A quadcopter's body needs a roof that closes the arm joints and carries a 2 kg battery under three 25 mm straps, with ways through for its power and balance leads, two antenna sockets for 6.5 mm holes, and four M3 press nuts (4.25 mm holes) on a 28 mm square for an action camera. Measured from midway between the motors, y toward the tail, 4 mm thick arm trusses enter from below with 8.9 mm tabs at (±47.7, -53.2), (±24.3, -133.8), (±44.2, 45.3) and (±15.5, 124.3), turned -32, 0, 36 and 4 degrees on the +x side and mirrored opposite, with M3 posts 8 mm either side (9.2 mm, and 1 mm toward the motor, at the last pair) and M2 camera-bracket screws at (±13.5, -195.6) and (±13.5, -188). Full thrust on one motor pushes inward with 110 N at each of its two tabs; 300 a year, at low cost.

Everything here is a flat pattern of holes, so the plate is routed from 2.5 mm phenolic laminate, which is cheap and does not screen the antennas.

The tab slots are 9 x 4.1 mm, with corner reliefs that leave 3.4 mm of each end to bear: 110 N over about 7 mm² is 15 MPa. Screws through sixteen M3 holes clamp the plate beside the tabs.

Six strap slots, 5 x 31.5 mm, lie in pairs 65 mm apart and give 25 mm webbing room to shift with the battery. The power lead drops through a rounded 25 x 13.5 mm window, and an S-shaped slot behind it holds the balance lead. The antenna holes sit in lobes at the waist, 50 mm off centre, away from the battery. The action camera's nut holes are near the nose. Further windows along the middle save weight.

The model, in build123d:

```python
"""Top plate."""

import functools
from build123d import *

BODY_T = 2.5
TRUSS_T = 4
M3_HOLE = 3.2
M2_HOLE = 2.2
NUT_HOLE = 4.25
INSIDE_R = 1.2  # least corner radius of a window in the plates
FRONT_ARM, REAR_ARM = (168.5, -132, -16.2), (159.5, 132, 20)
ARM_LENGTH, ROOT_SPACING, TRUSS_ANGLE = 138, 84, 16
POST_SPACING = 16  # of the two standoffs beside a root
TAIL_POST_SPACING, TAIL_POST_SHIFT = 18.4, 1
ROOT_SLOT = 9
TAB_PLAY = 0.1
RELIEF_D, RELIEF_INSET = 1, (0.45, 0.15)  # drilled in a slot's corners, toward its sides, so that its ends keep 3.4 to bear on
NOSE_Y = -199.8
BODY_FRONT = [(0, NOSE_Y, 0), (17, NOSE_Y, 2), (20.3, -192.5, 8), (19.2, -174, 150), (20.8, -158, 8), (36, -142, 6), (36, -95.5, 95), (63, -50.5, 7)]
TOP_WAIST = [(58, -42, 8), (59, -30, 8), (43.8, -24.5, 8)]  # with a lobe for an antenna
BODY_REAR = [(35, 7.5, 52), (60.5, 42.5, 7), (29.8, 84.5, 95), (25, 145, 9), (0, 140, 60)]
LENS_NOTCH_R, LENS_NOTCH_Y = 12, -205
NOSE_WINDOW = [(0, -181.5, 0), (8, -181.5, 2), (8, -145.5, 3), (0, -145.5, 0)]
ACTION_CAMERA_Y, ACTION_CAMERA_SQUARE = -167, 28  # action camera mount, 4 x M3
ANTENNA, ANTENNA_D = (50, -34.7), 6.5  # SMA bulkhead socket
STRAP_X, STRAP_Y, STRAP_PITCH, STRAP_SLOT, STRAP_R = 27.5, -2.5, 65, (5, 31.5), 2  # 25 mm webbing
CENTRE_WINDOWS = [
    [(0, -119.5, 0), (16, -119.5, 3.5), (0, -79.5, INSIDE_R)],
    [(0, -54.5, INSIDE_R), (8.5, -34.7, INSIDE_R), (0, -25, INSIDE_R)]]
SIDE_WINDOWS = [
    [(15.5, -93), (15.5, -42), (5.7, -67.5)],
    [(15.5, -12.5), (15.5, 7.5), (6.7, -2.5)],
    [(6.3, 19), (15.5, 30), (15.5, 48), (6.3, 37)]]
LEAD_WINDOW_Y, LEAD_WINDOW, LEAD_WINDOW_R = 81.3, (25, 13.5), 5.5
VEE_APEX, VEE_END, VEE_W, VEE_HOLE_Y, VEE_HOLE_D = 50.5, (11, 65), 2.5, 62, M3_HOLE
BALANCE_Y, BALANCE_PITCH, BALANCE_HALF, BALANCE_W = 103.5, 6, 11.5, 3  # S-shaped slot for the balance lead
CAMERA_Y = -201.5
CHEEK_X = 11.5
CHEEK_T = 4
FOOT_SCREWS = (5.9, 13.5)


def both_sides(x, y, heading):
    return [Location((x, y), heading), Location((-x, y), 180 - heading)]


MOTORS = both_sides(*FRONT_ARM) + both_sides(*REAR_ARM)
ARM_ROOTS = [Location((-ARM_LENGTH, side * ROOT_SPACING / 2), -side * TRUSS_ANGLE) for side in (1, -1)]
ROOTS = [motor * root for motor in MOTORS for root in ARM_ROOTS]
CHEEK_SCREWS = [(side * (CHEEK_X + CHEEK_T / 2), CAMERA_Y + aft) for side in (1, -1) for aft in FOOT_SCREWS]


def posts_beside(root):
    at_tail = root.position.Y > LEAD_WINDOW_Y
    shift, spacing = (TAIL_POST_SHIFT, TAIL_POST_SPACING) if at_tail else (0, POST_SPACING)
    return [tuple((root * Pos(shift, side * spacing / 2)).position)[:2] for side in (1, -1)]


def square(y, size):
    return [(i * size / 2, y + j * size / 2) for i in (1, -1) for j in (1, -1)]


BODY_POSTS = [post for root in ROOTS for post in posts_beside(root)]
ACTION_CAMERA_NUTS = square(ACTION_CAMERA_Y, ACTION_CAMERA_SQUARE)


def rounded(corners):
    """A polygon whose corners are (x, y, radius)."""
    with BuildSketch() as sketch:
        with BuildLine():
            FilletPolyline(*[c[:2] for c in corners], radius=[c[2] for c in corners], close=True)
        make_face()
    face = sketch.face()
    return face if face.normal_at().Z > 0 else -face


def symmetric(half, flip=(-1, 1)):
    """The whole outline from one half, whose first and last corner lie on the line of symmetry."""
    other = [(x * flip[0], y * flip[1], r) for x, y, r in half[-2:0:-1]]
    ends = [[corner] if corner[2] else [] for corner in (half[0], half[-1])]
    return rounded(ends[0] + half[1:-1] + ends[1] + other)


def left_and_right(corners):
    return [rounded([(side * x, y, r) for x, y, r in corners]) for side in (1, -1)]


def channel(points, radius, width):
    """A slot with round ends along a line with rounded bends."""
    with BuildLine() as path:
        FilletPolyline(*points, radius=radius)
    with BuildSketch() as sketch:
        SlotArc(path.wire(), width)
    return sketch.sketch


def tab_slot(length):
    width = TRUSS_T + TAB_PLAY
    with BuildSketch() as sketch:
        Rectangle(length, width)
        with GridLocations(length - 2 * RELIEF_INSET[0], width - 2 * RELIEF_INSET[1], 2, 2):
            Circle(RELIEF_D / 2)
    return sketch.sketch


def body_blank(waist):
    """The outline with its nose openings, tab slots and screw holes."""
    with BuildSketch() as sketch:
        add(symmetric(BODY_FRONT + waist + BODY_REAR))
        with Locations((0, LENS_NOTCH_Y)):
            Circle(LENS_NOTCH_R, mode=Mode.SUBTRACT)
        add(symmetric(NOSE_WINDOW), mode=Mode.SUBTRACT)
        with Locations(*ROOTS):
            add(tab_slot(ROOT_SLOT), mode=Mode.SUBTRACT)
        with Locations(*BODY_POSTS):
            Circle(M3_HOLE / 2, mode=Mode.SUBTRACT)
        with Locations(*CHEEK_SCREWS):
            Circle(M2_HOLE / 2, mode=Mode.SUBTRACT)
    return sketch.sketch


def battery_windows():
    """The windows under the battery, and the power lead's."""
    with BuildSketch() as sketch:
        add([symmetric(half) for half in CENTRE_WINDOWS])
        for window in SIDE_WINDOWS:
            add(left_and_right([(x, y, INSIDE_R) for x, y in window]))
        with Locations((0, LEAD_WINDOW_Y)):
            RectangleRounded(*LEAD_WINDOW, LEAD_WINDOW_R)
    return sketch.sketch


@functools.cache
def make_top_plate():
    bend = BALANCE_PITCH / 2 - 0.1
    front, rear = BALANCE_Y - BALANCE_PITCH, BALANCE_Y + BALANCE_PITCH
    serpentine = [(-BALANCE_HALF, front), (BALANCE_HALF, front), (BALANCE_HALF, BALANCE_Y),
                  (-BALANCE_HALF, BALANCE_Y), (-BALANCE_HALF, rear), (BALANCE_HALF, rear)]
    with BuildPart() as plate:
        with BuildSketch():
            add(body_blank(TOP_WAIST))
            add(battery_windows(), mode=Mode.SUBTRACT)
            with Locations((0, STRAP_Y)), GridLocations(2 * STRAP_X, STRAP_PITCH, 2, 3):
                RectangleRounded(*STRAP_SLOT, STRAP_R, mode=Mode.SUBTRACT)
            add(channel([(-VEE_END[0], VEE_END[1]), (0, VEE_APEX), VEE_END], VEE_W, VEE_W), mode=Mode.SUBTRACT)
            add(channel(serpentine, bend, BALANCE_W), mode=Mode.SUBTRACT)
        extrude(amount=BODY_T)
        with Locations(ANTENNA, (-ANTENNA[0], ANTENNA[1])):
            Hole(ANTENNA_D / 2)
        with Locations(*ACTION_CAMERA_NUTS):
            Hole(NUT_HOLE / 2)
        with Locations((0, VEE_HOLE_Y)):
            Hole(VEE_HOLE_D / 2)
    return plate.part


result = make_top_plate()
```
